This piece holds a bought hot end in the print head of a 3D printer, and must let it out again after two screws. The hot end has 16 mm collars with a groove between them, 12 mm in diameter and 6 mm high. With the groove's upper edge as datum, the head's plate begins 5.7 mm above and a 22 mm cooling fin 13 mm below. The head already has a matching half seat, ending in a flat face through the hot end's axis, with M3 threads 12.5 mm to each side of the axis and 3 mm below the datum. The nozzle's tip is 67 mm below the datum and sees up to 5 N sideways. This end of the hot end is fan-cooled. 10 a year.

A half shell that mirrors the head's own seat closes the groove mount all round. It is powder-printed PA12, which is enough on the cooled side.

A land 5.9 mm high enters the 6 mm groove and fixes the height. Powder printing can miss by 0.2 mm or more, and the play here is only 0.1 mm, so a land that comes out too high is filed on its lower face until it slips in. Above and below it the bore is 16.4 mm, free of the collars, so the grip is on the groove alone. The clamp's face stops 0.4 mm short of the head's, so the screws pinch the hot end before the faces can meet.

5 N at the tip makes about 5 × 64 = 320 N mm at the clamp, or 20 N across the 16 mm collar. Two M3 screws hold that easily. The block is 36 mm wide and 15.5 mm high, 0.5 mm under the plate and almost 3 mm above the first fin. It has 2.8 mm of wall behind the collars, and shallow recesses locate the screw heads.

The model, in OpenSCAD:

```openscad
// Hot end clamp. Z is the hot end's axis, with the groove's upper edge at z = 0.3; the head's flat face is y = 0.

$fn = 96;
eps = 0.01;

PLATE_LOW = 6;
GRIP_X = 12.5;
GRIP_Z = -2.7;
GRIP_W = 36;
GRIP_T = 10;
GRIP_GAP = 0.4;
SINK_TOP = 4;
COLLAR_D = 16;
COLLAR_H = 3.7;
GROOVE_D = 12;
GROOVE_H = 6;
CLEAR_3 = 3.4;

GROOVE_TOP = SINK_TOP - COLLAR_H;
GROOVE_LOW = GROOVE_TOP - GROOVE_H;

// A box between two corners, with its edges along Y rounded.
module block(x0, x1, y0, y1, z0, z1, r) {
    translate([0, y1, 0])
        rotate([90, 0, 0])
            linear_extrude(y1 - y0)
                offset(r) offset(delta = -r)
                    translate([x0, z0]) square([x1 - x0, z1 - z0]);
}

// A cylinder along Y, from y0 to y1.
module bore(d, x, z, y0, y1) {
    translate([x, y0, z])
        rotate([-90, 0, 0])
            cylinder(d = d, h = y1 - y0);
}

// The hollow that takes the hot end's groove mount.
module groove_seat() {
    rotate_extrude()
        polygon([
            [0, PLATE_LOW],
            [COLLAR_D / 2 + 0.2, PLATE_LOW],
            [COLLAR_D / 2 + 0.2, GROOVE_TOP],
            [GROOVE_D / 2, GROOVE_TOP],
            [GROOVE_D / 2, GROOVE_LOW + 0.1],
            [COLLAR_D / 2 + 0.2, GROOVE_LOW + 0.1],
            [COLLAR_D / 2 + 0.2, -12],
            [0, -12]
        ]);
}

difference() {
    block(-GRIP_W / 2, GRIP_W / 2, GRIP_GAP, GRIP_T + 1, -10, PLATE_LOW - 0.5, r = 2);
    groove_seat();
    for (s = [-1, 1]) {
        bore(CLEAR_3, s * GRIP_X, GRIP_Z, 0, GRIP_T + 1 + eps);
        bore(6.2, s * GRIP_X, GRIP_Z, GRIP_T, GRIP_T + 1 + eps);
    }
}
```
